A 4 mm lead leaves the side of the roof lidar and turns down through a 14 mm hole in the hood. It needs a cover against rain from above and snagging branches.

Datum: the flat roof, and the lidar's round side, 115 mm in diameter, where the lead comes out.
- The lead's centre is 11.5 mm above the roof.
- The hole's centre is 11 mm from the lidar.
- The flat roof ends 32 mm from the lidar.
- The lidar's window starts 20 mm above the roof; nothing may stand higher.

The roof is painted nylon, 3 mm thick. It is hollow beneath, and the robot's 48 V power board lies about 90 mm under the hole. The lidar must come off without disturbing the cover. Quantity: 60 a year.

Height decides the shape: the lead needs room to bend, yet the lidar must see over the cover. I make it 19.5 mm high with a 2.5 mm roof. That leaves 17 mm inside, 3.5 mm above the lead. At the full 20 mm, 0.2 mm of glue with 0.3 mm of print error would lift the top to 20.5 mm. At 19.5 mm they lift it to 20 mm, which the limit just allows.

It is a small hood, 24 mm long and 32 mm wide, open below and toward the lidar. It starts 1 mm from the lidar's side. Lifted straight up, the lidar would soon catch its lead under the cowl's roof. So it first slides away from the cowl, and the lead, freed at its inner end, follows through the open side. The far end leans in and has a 10 mm radius on top, which lets branches slide off.

The gap at the lidar stays open to rain, which would run along the lead into an open hole and drip on the power board. The cowl alone does not stop that. So the hole is closed round the lead with a slit rubber plug, for a 14 mm hole in a 3 mm wall and a 4 mm lead. It is pushed in from below until its lip snaps over the hole's upper edge, and the hole squeezes the slit shut. Before the lidar comes off, the plug is pulled out again from below, so that the lead can pass.

The side walls are 3 mm thick. Their lower edges are the bonding face, since walls so thin take no screws. Printed PA12 suits a part this small at 60 a year.

The part in FreeCAD (millimetres):

```python
"""Lidar cowl. Covers the lidar's lead where it goes down into the hood.

The origin is the hole's centre, on the flat roof; the lidar's side is at x = -11.
A slit rubber plug closes the hole round the lead; it is not drawn.
"""

import FreeCAD as App
import Part
from FreeCAD import Vector


def prism(points, start, end):
    """A prism along y through the (x, z) points; a third number rounds that corner."""
    corners = [Vector(p[0], start, p[1]) for p in points]
    solid = Part.Face(Part.makePolygon(corners + corners[:1])).extrude(Vector(0, end - start, 0))
    for x, z, r in (p for p in points if len(p) > 2):
        middle = Vector(x, (start + end) / 2, z)
        solid = solid.makeFillet(r, [e for e in solid.Edges if e.CenterOfMass.distanceToPoint(middle) < 0.001])
    return solid


cowl = prism([(-10, 0), (14, 0), (11, 19.5, 10), (-10, 19.5)], -16, 16)  # glue and print error may add 0.5 below the lidar's window
cowl = cowl.cut(prism([(-11, -1), (11.5, -1), (9, 17, 8), (-11, 17)], -13, 13))

result = cowl
Part.show(result)
```
